In a robot's elbow, a small motor-drive board must sit 12 mm further back than the threads provided for it, 40 times a year. Measured backward from the front thread, the arm's flat top has M3 threads at 0 and 36 mm, and the board's two M3 standoffs, 10 mm high, belong at 12 and 48. The board's underside must be 18 mm above the arm. From 42 mm on, the surface belongs to a motor plate, flush with the arm, that slides when the belt is tightened. The belt's two runs pass left and right, with 25 mm between them. The board weighs well under 100 g, and the arm moves quickly.

The rear standoff would stand on the sliding plate, so the board needs a bridge that is fixed to the arm alone. A plain bar does it: 58 × 10 mm and 8 high, which with the 10 mm standoffs makes the 18 asked for. At 10 mm wide it passes between the belt's runs with over 7 mm on each side.

From 41 mm on, its underside is cut away by 1 mm, so the motor plate slides freely beneath. Two M3 screws go into the arm; their heads are sunk by 3 mm and lie flush, out of the board's way. Two M3 threads right through take the standoffs.

The load is trifling, so I mill it from 6061 bar and only tumble it.

The model, in OpenSCAD:

```openscad
// Board carrier. It holds the elbow's drive board behind the arm's threads, and overhangs the motor plate between the runs of the belt.
//
// x = 0 lies midway between the standoffs and x points forward, so the arm's front thread is at x = 30; z = 0 is the arm's top.

$fn = 96;
eps = 0.01;

CLEARANCE = 3.4;    // M3
COUNTERBORE = 6.5;  // M3
BOARD_HOLES = [[-18, 0], [18, 0]];
BOARD_HOLE = 3;
CARRIER_SETBACK = 12;   // the elbow's board lies so far behind its threads in the upper arm
CARRIER_BAR = [10, 8];  // width and height of the bar
CARRIER_SEAT = 5;       // where its screws bear

carrier_screws = [for (p = BOARD_HOLES) p + [CARRIER_SETBACK, 0]];

width = CARRIER_BAR[0];
height = CARRIER_BAR[1];
rear = BOARD_HOLES[0][0];
first = carrier_screws[0][0];
last = carrier_screws[1][0];
half = width / 2;
relief = 1;


module holes(points, d, z0 = 0) {
    for (p = points)
        translate([p[0], p[1], z0 - eps])
            cylinder(d = d, h = height - z0 + 2 * eps);
}


module counterbored(points, seat) {
    holes(points, CLEARANCE);
    for (p = points)
        translate([p[0], p[1], seat])
            cylinder(d = COUNTERBORE, h = height - seat + eps);
}


module carrier() {
    difference() {
        translate([rear - half, -half, 0])
            cube([last - rear + width, width, height]);
        translate([rear - half - eps, -half - eps, -eps])
            cube([first - rear + eps, width + 2 * eps, relief + eps]);
        counterbored(carrier_screws, CARRIER_SEAT);
        holes(BOARD_HOLES, BOARD_HOLE);
    }
}


carrier();
```
